- Job: the outer raceway of a self-aligning ball bearing. It sits still in a housing while the inner set turns and tilts inside it.
- Datum: the bearing's centre, in the middle plane.
- Housing: 72 mm H7 bore, shoulder bored to 65 mm, fillet up to R1.1. Width 17 mm.
- Balls: 30 of 8.731 mm, centres at radius 26.75 mm, half of them 4.05 mm above the middle plane and half below. Each needs 0.005 mm of play here.
- Motion: the ball set tilts 2.5° about the datum in service, and swings right round when off the shaft.
- Assembly: the set enters crosswise with four balls missing, when it reaches 30.13 mm from its centre. Complete, it reaches 31.28 mm and must not come out.
- Load: 1,010 N on the worst ball.
- Greased, -20 to +80 °C.
- 200,000 a year.

The balls must roll at any tilt, so the raceway is a sphere about the datum. Its radius is √(26.75² + 4.05²) + 4.3655 + 0.005 = 31.425 mm.

The sphere narrows toward both faces. After a 0.5 mm chamfer the mouth's radius is 30.38 mm: the part-filled set passes with about 0.25 mm to spare, and the full set is trapped. At 2.5° of tilt the contacts stay about 2 mm inside the edge.

A ball on so open a surface presses hard, about 4,620 MPa at 1,010 N, so the ring is 100Cr6 hardened to 60 to 64 HRC. The wall is thinnest in the middle, 4.6 mm.

At this volume it is turned from seamless tube, which wastes far less steel than solid bar. Faces, outside and sphere are ground after hardening, as the quench distorts the ring. The outer corners are R1.5 to clear the housing's fillet.

The model, in CadQuery:

```python
"""Outer ring."""

import cadquery as cq
from math import asin, cos, hypot, sin, sqrt

BORE, OUTSIDE = 35, 72
WIDTH = 17
CORNER = 1.5  # within the 1.1 to 2 of ISO 582; clears a fillet of 1.1 in the housing
BALL = 8.731  # 11/32 inch, bought sorted in size groups
PITCH_R = (BORE + OUTSIDE) / 4
ROW = 4.05  # each row from the middle plane
ORBIT = hypot(PITCH_R, ROW)  # from the bearing's centre to each ball's
CLEARANCE = 0.02  # radial, ISO 5753 class normal; set at assembly by choosing the balls' size group
SPHERE_R = ORBIT + BALL / 2 + CLEARANCE / 4
MOUTH_CHAMFER = 0.5

# the chamfer takes MOUTH_CHAMFER off the side face and off the raceway
face_r = sqrt(SPHERE_R**2 - (WIDTH / 2) ** 2) + MOUTH_CHAMFER
mouth_angle = asin(WIDTH / 2 / SPHERE_R) - MOUTH_CHAMFER / SPHERE_R
mouth_r, mouth_z = SPHERE_R * cos(mouth_angle), SPHERE_R * sin(mouth_angle)

result = (
    cq.Workplane("XZ")
    .moveTo(mouth_r, -mouth_z)
    .threePointArc((SPHERE_R, 0), (mouth_r, mouth_z))  # one raceway for both rows, about the bearing's centre
    .lineTo(face_r, WIDTH / 2)
    .lineTo(OUTSIDE / 2, WIDTH / 2)
    .lineTo(OUTSIDE / 2, -WIDTH / 2)
    .lineTo(face_r, -WIDTH / 2)
    .close()
    .revolve(360, (0, 0, 0), (0, 1, 0))
    .edges(cq.selectors.RadiusNthSelector(-1))
    .fillet(CORNER)
)
```
